The shelf trays are 1.5 mm steel sheet, far too limp for their load on their own. Please design a support to go under them: three per tray, 280 mm apart, 1,200 a year in all.

Each spans between two 35 mm square side rails whose inner faces are 530 mm apart. Take the underside of the tray as datum; the rails' tops are level with it. Don't go deeper than the rails, or bins on the level below will catch. A tray carries 100 kg, spread evenly, so reckon on a third of that, 327 N, for each support. The shelf frame is welded and then powder coated. Sag you can see is not acceptable.

Alone, the sheet would sag some 30 mm over 530 mm in plain bending, so depth is what it needs. A hat section gives depth from thin sheet, plus two flat brims to weld to the tray.

I laser-cut it from 1.5 mm DC01 and make four bends. It is 530 mm long, 25 mm deep, 40 mm over the crown and 74 mm over the brims. That stays 10 mm above the underside of the rails, and the ends are welded to the rails' inner faces.

The load gives 327 × 0.53 / 8 = 22 N m. The hat alone has a section modulus near 1,390 mm³, so the stress is about 16 MPa, and it sags under 0.2 mm. The tray welded on top only helps.

Stress would allow thinner sheet, but this is the tray's own gauge, which welds evenly to it.

It also needs a drain. Welded under the tray and between the rails, the hat is a trough with closed ends, and without a drain, liquid from the wash before powder coating stays in it, to spoil the coat and rust the steel. So the laser also cuts two 8 mm holes through the middle of the crown, one 20 mm from each end, where the bending is slight.

The part in CadQuery (millimetres):

```python
"""Tray stiffener."""

import cadquery as cq

SHEET = 1.5
SHELF_W = 600
TUBE = 35
END_RAIL_L = SHELF_W - 2 * TUBE
HAT = (74, 40, 25)
DRAIN_D, DRAIN_AT = 8, 20  # drain holes in the crown, and their distance from its ends

brim, crown, top, low = HAT[0] / 2, HAT[1] / 2, -SHEET / 2, SHEET / 2 - HAT[2]
inside, floor = crown - SHEET, SHEET - HAT[2]

hat = (
    cq.Workplane("XZ")
    .polyline([
        (-brim, 0), (-inside, 0), (-inside, floor), (inside, floor), (inside, 0), (brim, 0),
        (brim, -SHEET), (crown, -SHEET), (crown, -HAT[2]), (-crown, -HAT[2]), (-crown, -SHEET), (-brim, -SHEET),
    ])
    .close()
    .extrude(END_RAIL_L / 2, both=True)
)

# the bends: inner radius of one sheet thickness, outer radius of two
hat = (
    hat.edges("|Y")
    .filter(lambda e: abs(e.Center().x) < crown + SHEET and low < e.Center().z < top)
    .fillet(SHEET)
)
hat = (
    hat.edges("|Y")
    .filter(lambda e: abs(e.Center().x) < crown + SHEET and not low < e.Center().z < top)
    .fillet(2 * SHEET)
)

# they let out the wash before powder coating
drains = (
    cq.Workplane("XY")
    .rarray(1, END_RAIL_L - 2 * DRAIN_AT, 1, 2)
    .circle(DRAIN_D / 2)
    .extrude(-2 * HAT[2])
)

result = hat.cut(drains)
```
